The fixed part of a small outrunner motor: it holds the stator and both bearings, and sits on a quadcopter's arm. 12,000 a year.

Heights are from the arm's top face.
- Four M3 screws come up through the arm on a 16 mm square and reach 3 mm above it.
- Stator: bore 11 mm, 7 mm high, underside at 6.5 mm, glued on.
- Two bearings, 4 x 9 x 4 mm. The lower fills 2.5 to 6.5 mm and goes in from below; the upper fills 10.5 to 14.5 mm and goes in from above. Only their outer rings may be gripped.
- The winding hangs down to 4.5 mm outside a radius of 6.8 mm.
- The rotor's steel ring turns at radius 12.9 to 14 mm, from 5.1 mm up.

The rotor pulls up with 14 N, through the lower bearing, and the stator reacts 0.19 N m. Speed is about 30,000 rpm, so the bearings must be in line. Mass counts.

Bearing alignment decides the process. The part is turned from 7075-T6 bar, with both seats on one axis, and the foot's shape is then milled.

Both seats are 8.992 mm, a light press on the 9 mm outer rings. Between them a land of 7.6 mm bore gives each bearing a shoulder; the lower one passes the 14 N into it. The tube is 10.96 mm outside, leaving 0.02 mm all round for glue, and its wall at the upper seat is just under 1 mm. A 12.4 mm step stops the stator at 6.5 mm and stays inside the winding.

The foot is 3 mm thick, so the screws use all of it as thread. It is a 15 mm disc with four 5.6 mm wide arms to the screws, and nothing between them, to save mass. Where arms meet disc, 2.2 mm fillets ease the corners. Torque loads each screw with only 190 / 11.3 / 4 = 4.2 N.

The part in build123d (millimetres):

```python
"""Motor base."""

import math
from build123d import *

CORNER_R, NOOK_R = 0.8, 1.3  # default radii of outside and inside corners; this part's sections are drawn sharp, with 0 for both
QUARTERS = [(-1, -1), (1, -1), (1, 1), (-1, 1)]  # signs of x and y for the four screws
MOTOR_PITCH = 16


def four(x, y, about=0):
    return [(about + i * x, j * y) for i, j in QUARTERS]


BASE_T, BASE_CORE_D, LUG_D = 3, 15, 5.6
TUBE_D, TUBE_TOP, TUBE_STEP_D, LAND_D = 11, 14.5, 12.4, 7.6
BEARING_D = 9
BEARING_W = 4
SEAT_BORE = BEARING_D - 0.008
BEARING_Z = (2.5, TUBE_TOP - BEARING_W)
STATOR_Z = 6.5
GLUE_GAP = 0.04


def rounded(points, outer=CORNER_R, inner=NOOK_R):
    """A polygon whose outside corners have one radius and whose inside corners another."""
    pts = [Vector(p) for p in points]
    if sum(a.cross(b).Z for a, b in zip(pts, pts[1:] + pts[:1])) < 0:
        pts.reverse()
    corners = []
    for before, at, after in zip(pts[-1:] + pts[:-1], pts, pts[1:] + pts[:1]):
        u, v = (at - before).normalized(), (after - at).normalized()
        turn = math.atan2(u.cross(v).Z, u.dot(v))
        if abs(turn) > 1e-6:
            run = (outer if turn > 0 else inner) * math.tan(abs(turn) / 2) * (abs(turn) > 0.1)
            corners.append((at - u * run, u, at + v * run))
    edges = []
    for (start, way, end), (following, _, _) in zip(corners, corners[1:] + corners[:1]):
        if start != end:
            edges.append(Edge.make_tangent_arc(start, way, end))
        edges.append(Edge.make_line(end, following))
    return Face(Wire(edges))


def sharp(points):
    return rounded(points, 0, 0)


def drill_through(places, d):
    with Locations(*places):
        Cylinder(d / 2, 200, mode=Mode.SUBTRACT)


def turned(profile):
    """A half section (r, z), ready to revolve about Z."""
    return Plane.XZ * sharp(profile)


def base_sketch():
    with BuildSketch() as sketch:
        Circle(BASE_CORE_D / 2)
        for angle in (45, 135):
            SlotCenterToCenter(MOTOR_PITCH * math.sqrt(2), LUG_D, rotation=angle)
        fillet(sketch.vertices().filter_by(lambda v: abs(math.hypot(v.X, v.Y) - BASE_CORE_D / 2) < 0.01 and v.X * v.Y * v.X * v.Y > 1), 2.2)
    return sketch.sketch.faces()[0]


low, high = BEARING_Z[0] + BEARING_W, BEARING_Z[1]
tube = (TUBE_D - GLUE_GAP) / 2
with BuildPart() as base:
    extrude(base_sketch(), BASE_T, dir=(0, 0, 1))
    revolve(turned([(0, BASE_T), (TUBE_STEP_D / 2, BASE_T), (TUBE_STEP_D / 2, STATOR_Z), (tube, STATOR_Z), (tube, TUBE_TOP - 0.3), (tube - 0.3, TUBE_TOP), (0, TUBE_TOP)]))
    seat = SEAT_BORE / 2
    revolve(turned([(0, 0), (seat + 0.3, 0), (seat, 0.3), (seat, low), (LAND_D / 2, low), (LAND_D / 2, high), (seat, high), (seat, TUBE_TOP - 0.2), (seat + 0.2, TUBE_TOP), (0, TUBE_TOP)]),
            mode=Mode.SUBTRACT)
    drill_through(four(MOTOR_PITCH / 2, MOTOR_PITCH / 2), 3)

result = base.part
```
